- Carries the two cable connectors at the back of a robot's base and closes the box behind them.
- Datum: x from the box's middle, y up from the floor.
- Box rim: about 179 × 193 mm, y 28.5 to 221.5, with M4 threads at x ±83, y 48, 125 and 202. A flat gasket lies between.
- Connectors at x ±42, y 88: flange 70 mm square outside the panel, body Ø61 through it, four M4 screws on a 55.6 mm square that reach 4 mm past the flange. The one at x -42 carries the motors' 200 V three-phase power; the box has an earth screw inside.
- A circuit board hangs behind on four M3 standoffs at x ±36, y 144 and 186.
- Heavy plugs are pushed in and screwed tight by hand.
- Indoor dust and splashes.
- 400 a year.

The connector screws set the thickness. They enter from outside and thread straight into the sheet, so 4 mm of S235 gives M4 more than five turns and no loose nuts are needed behind. It also keeps the panel stiff when a plug is pushed home.

The blank is 178 × 192 mm with 10 mm corners, just inside the box's rim. The laser cuts the outline, two Ø64 connector holes and six Ø4.5 screw holes. The small holes follow in a jig: nine M4 threads and four of Ø3.4 for the standoffs. Then it is tumbled and painted, with a plug in the earth thread whose flange keeps Ø12 round it bare on the back.

Between the two large holes 20 mm of steel remains.

The panel has an earth screw of its own, for paint and the rubber gasket part it from the box, and 200 V passes through it. The ninth M4 thread, at x -60, y 150, takes an M4 × 6 from behind, with a lock washer and the ring lug of an earth lead on bare steel; the screw fills the thread and ends about level with the outside. A connector screw must not serve for this, as the earth would come off with the connector.

The lead runs to the box, with enough slack to lay the panel aside. The earth screw there already holds the base's own lead, and each protective earth needs a screw to itself. So the box's designer is asked for a second M5 earth thread at x -30, y 187, 30 mm beside the first, on a bare seat of Ø22.

The part in FreeCAD (millimetres):

```python
"""Connector panel."""

import FreeCAD as App
import Part
from FreeCAD import Vector

CLEARANCE = {3: 3.4, 4: 4.5, 5: 5.5, 6: 6.6, 8: 9, 10: 11, 12: 13.5}

DRUM_Z = 222
BOX_Y = 90
BOX_BOTTOM = 28
PANEL_THICK = 4
CONNECTOR_Y, CONNECTOR_Z = 42, 88
CONNECTOR_SQUARE = 55.6
CONNECTOR_HOLE = 64
CONNECTOR_AT = [(y, CONNECTOR_Z) for y in (-CONNECTOR_Y, CONNECTOR_Y)]
PANEL_BOLTS = [(y, z) for y in (-83, 83) for z in (48, 125, 202)]
CONNECTOR_BOLTS = [(x * CONNECTOR_SQUARE / 2, y * CONNECTOR_SQUARE / 2) for x in (-1, 1) for y in (-1, 1)]
BOARD_Z = 165
BOARD_HOLES = [(x, y) for x in (-36, 36) for y in (-21, 21)]
PANEL = (1 - BOX_Y, BOX_Y - 1, BOX_BOTTOM + 1, DRUM_Z - 1, 10)
STANDOFF_BOLTS = [(-x, BOARD_Z + y) for x, y in BOARD_HOLES]
PANEL_EARTH_BOLTS = [(-60, 150)]  # from behind, its lug on bare steel: mask Ø12 when painting


def holes(spots, diameter):
    """Cylinders right through the panel."""
    return [Part.makeCylinder(diameter / 2, PANEL_THICK + 2, Vector(x, y, -1)) for x, y in spots]


x0, x1, y0, y1, radius = PANEL
panel = Part.makeBox(x1 - x0, y1 - y0, PANEL_THICK, Vector(x0, y0, 0))
corners = [e for e in panel.Edges if e.BoundBox.ZLength > PANEL_THICK / 2]
panel = panel.makeFillet(radius, corners)

cuts = holes(CONNECTOR_AT, CONNECTOR_HOLE)
cuts += holes(PANEL_BOLTS, CLEARANCE[4])
cuts += holes([(x + dx, y + dy) for x, y in CONNECTOR_AT for dx, dy in CONNECTOR_BOLTS], 4)  # M4, connector
cuts += holes(STANDOFF_BOLTS, CLEARANCE[3])  # standoffs
cuts += holes(PANEL_EARTH_BOLTS, 4)  # M4, earth terminal

result = panel.cut(Part.makeCompound(cuts))
Part.show(result)
```
